A turning insert has to be pressed onto its seat and, in the same movement, drawn back against its pocket walls. One M6 screw with 3.3 kN does both through this clamp.

Datum: the screw's axis at the level of the insert's top; x runs toward the insert, z up. The insert's 5.16 mm hole is centred at x = 15.5. The holder's top lies at z = +1. From x = −5 it falls away backward as a ramp, 35° to the screw, to a floor 3.5 to 5 mm below datum. The screw's head is 11 mm across with a 2.5 mm high rim, its underside at z = 6.9. An 8.2 mm spring pushes up at z = 1.6. A fixed pin, up to 2.25 mm thick, stands at x = −7 with its top at z = 3.6, to keep the lifted clamp in line.

Keep below z = 11 and leave the cutting edges free for chips. Hot chips and coolant; 1,500 a year.

The clamp is a short beam: the heel on the ramp, the nose on the insert, the screw between. The bending is heaviest beside the screw's slot, roughly 770 MPa if the two webs of 4 × 5.3 mm carry it alone, so I choose 42CrMo4 hardened to 45 HRC. Investment casting forms the faceted outside with 1 mm round edges; milling is kept for the faces that work.

The nub is 4.9 mm across and set 0.13 mm back from the hole's centre, so it bears on the rear of the hole. It is 2.7 mm long, and its last 1.2 mm taper at 45° to find the hole. The heel is crowned to 15 mm radius and can rock as insert thickness varies. An arch at z = 1.6 keeps the middle 0.6 mm off the holder and seats the spring.

Recess and slots are stretched by 0.6 mm lengthwise, so the ramp can pull the clamp back. The nose narrows and ends 3.5 mm past the hole's centre, behind the cutting edges.

The model, in CadQuery:

```python
"""Clamp."""

from math import cos, radians, sin, tan
import cadquery as cq

INSERT_HOLE = 5.16
HEAD_RISE = 1
CREST = 5
RAMP_ANGLE = 35
REACH = 15.5
CLAMP_W, CLAMP_TOP, ARCH, CLAMP_ROUND = 14.2, 9.3, 1.6, 1
CROWN_REAR, CROWN_FRONT, CROWN_W = -7, 6.2, 5.8  # the ends of the eight-sided top
CHEEK_REAR, CHEEK_FRONT = -3.4, 0.5  # its sides
HEEL_X, HEEL_Z, HEEL_KNEE, HEEL_W, HEEL_CORNER = -11, -2.6, -0.5, 12.4, 1.6
HEEL_R, HEEL_TOUCH = 15, -1.2  # the heel is crowned, so that it rocks on the ramp at this height
TAPER_X, NOSE_X, NOSE_W, NOSE_KNEE = 0, 19, 7.4, 2  # the nose in plan
BRIDGE_X, BRIDGE_Z, BRIDGE_W = 16, 4.5, 3  # where the sloping top meets the nose
PAD_X, ARCH_R = 12.6, 3  # the arch blends into the pad
NUB_D, NUB_L, NUB_LAND, NUB_TAPER, NUB_ROOT = 4.9, 2.7, 1.5, 45, 0.2
NUB_X = REACH - (INSERT_HOLE - NUB_D) / 2  # the nub bears on the rear of the insert's hole
RECESS_W, SLOT_STRETCH = 11.5, 0.6  # recess and slots are oblong, so that the ramp can draw the clamp back
RECESS_DEPTH, SLOT_W, SLOT_CHAMFER = 2.4, 6.2, 0.7  # the chamfer clears the fillet under the screw's head
SCREW_SEAT = CLAMP_TOP - RECESS_DEPTH
PIN_X = -7
GUIDE_W, GUIDE_TOP = 2.3, 4  # the pin's free end is 2.25 across at most


def polar(length, angle):
    return cq.Vector(length * cos(radians(angle)), length * sin(radians(angle)))


BACK = cq.Plane(origin=(CROWN_REAR, 0, CLAMP_TOP), normal=(HEEL_KNEE - CLAMP_TOP, 0, CROWN_REAR - HEEL_X))  # the clamp's ground back
HEEL_CENTRE = cq.Vector(-CREST + (HEEL_TOUCH - HEAD_RISE) * tan(radians(RAMP_ANGLE)), HEEL_TOUCH) - polar(HEEL_R, -RAMP_ANGLE)  # in side view


def trim(body, plane, offset=0):
    """Cut away all that lies above the plane."""
    return body.cut(cq.Workplane(plane).workplane(offset=offset).rect(200, 200).extrude(100))


def clamp_block():
    """The clamp's faceted outside: a core that is smaller by the edge radius, grown again with round edges."""
    rear, front = cq.Vector(CROWN_REAR, CROWN_W / 2, CLAMP_TOP), cq.Vector(CROWN_FRONT, CROWN_W / 2, CLAMP_TOP)
    bridge, cheek = cq.Vector(BRIDGE_X, BRIDGE_W / 2, BRIDGE_Z), cq.Vector(TAPER_X, CLAMP_W / 2, 0)
    heel = cq.Vector(HEEL_X, CLAMP_W / 2 - HEEL_CORNER, 0)
    facets = [(rear, (CHEEK_REAR, CLAMP_W / 2, CLAMP_TOP), (HEEL_X, HEEL_W / 2, HEEL_KNEE)),
              (heel, (HEEL_X, heel.y, CLAMP_TOP), (HEEL_X + HEEL_CORNER, CLAMP_W / 2, 0)),
              (front, bridge, (CHEEK_FRONT, CLAMP_W / 2, CLAMP_TOP)),
              (front, (BRIDGE_X, 0, BRIDGE_Z), bridge),
              (bridge, (BRIDGE_X, 0, BRIDGE_Z), (NOSE_X, 0, NOSE_KNEE)),
              (cheek, (TAPER_X, CLAMP_W / 2, CLAMP_TOP), (BRIDGE_X, NOSE_W / 2, 0)),
              (cq.Vector(BRIDGE_X, NOSE_W / 2, 0), (BRIDGE_X, NOSE_W / 2, CLAMP_TOP), (NOSE_X, BRIDGE_W / 2, 0))]
    core = cq.Workplane(origin=((HEEL_X + NOSE_X) / 2, 0, (HEEL_Z + CLAMP_TOP) / 2)).box(
        *[size - 2 * CLAMP_ROUND for size in (NOSE_X - HEEL_X, CLAMP_W, CLAMP_TOP - HEEL_Z)])
    for a, b, c in facets:
        normal = (cq.Vector(b) - a).cross(cq.Vector(c) - a)
        core = trim(core, cq.Plane(origin=a, normal=normal), -CLAMP_ROUND)
    core = core.intersect(core.mirror("XZ")).solids()
    return core.shell(CLAMP_ROUND).union(core)


def clamp_underside():
    """The room under the clamp: heel face, arch and pad."""
    heel = (cq.Workplane("XZ").center(HEEL_CENTRE.x, HEEL_CENTRE.y)
            .circle(HEEL_R).extrude(CLAMP_W, both=True))
    return (
        cq.Workplane("XZ")
        .polyline([(HEEL_X, 2 * HEEL_Z), (2 * NOSE_X, 2 * HEEL_Z), (2 * NOSE_X, 0), (PAD_X, 0),
                   (PAD_X - ARCH, ARCH), (HEEL_X, ARCH)])
        .close()
        .extrude(CLAMP_W, both=True)
        .cut(heel)
        .edges("|Y").edges(">Z").edges("<X").fillet(CLAMP_ROUND)
        .edges("|Y").edges(">Z").edges(">X").fillet(ARCH_R)
    )


clamp = trim(clamp_block(), BACK).cut(clamp_underside())

# Nub with its lead-in
nub_tip = NUB_D / 2 - (NUB_L - NUB_LAND) * tan(radians(NUB_TAPER))
nub = (
    cq.Workplane("XZ", origin=(NUB_X, 0, 0))
    .polyline([(0, 0), (NUB_D / 2, 0), (NUB_D / 2, -NUB_LAND), (nub_tip, -NUB_L), (0, -NUB_L)])
    .close()
    .revolve(360, (0, 0, 0), (0, 1, 0))
)
clamp = clamp.union(nub)
clamp = clamp.edges(cq.selectors.NearestToPointSelector((NUB_X, 0, 0))).fillet(NUB_ROOT)

# Recess for the screw's head, and slot
for width, z in ((RECESS_W, SCREW_SEAT), (SLOT_W, 0)):
    clamp = clamp.cut(cq.Workplane(origin=(0, 0, z)).slot2D(SLOT_STRETCH + width, width).extrude(CLAMP_TOP))
rim = SLOT_W / 2 + SLOT_STRETCH
clamp = clamp.edges(
    cq.selectors.BoxSelector((-rim, -rim, SCREW_SEAT - 0.1), (rim, rim, SCREW_SEAT + 0.1), boundingbox=True)
).chamfer(SLOT_CHAMFER)

# Slot for the guide pin
clamp = clamp.cut(
    cq.Workplane(origin=(PIN_X, 0, GUIDE_TOP)).slot2D(SLOT_STRETCH + GUIDE_W, GUIDE_W).extrude(-CLAMP_TOP)
)

result = clamp
```
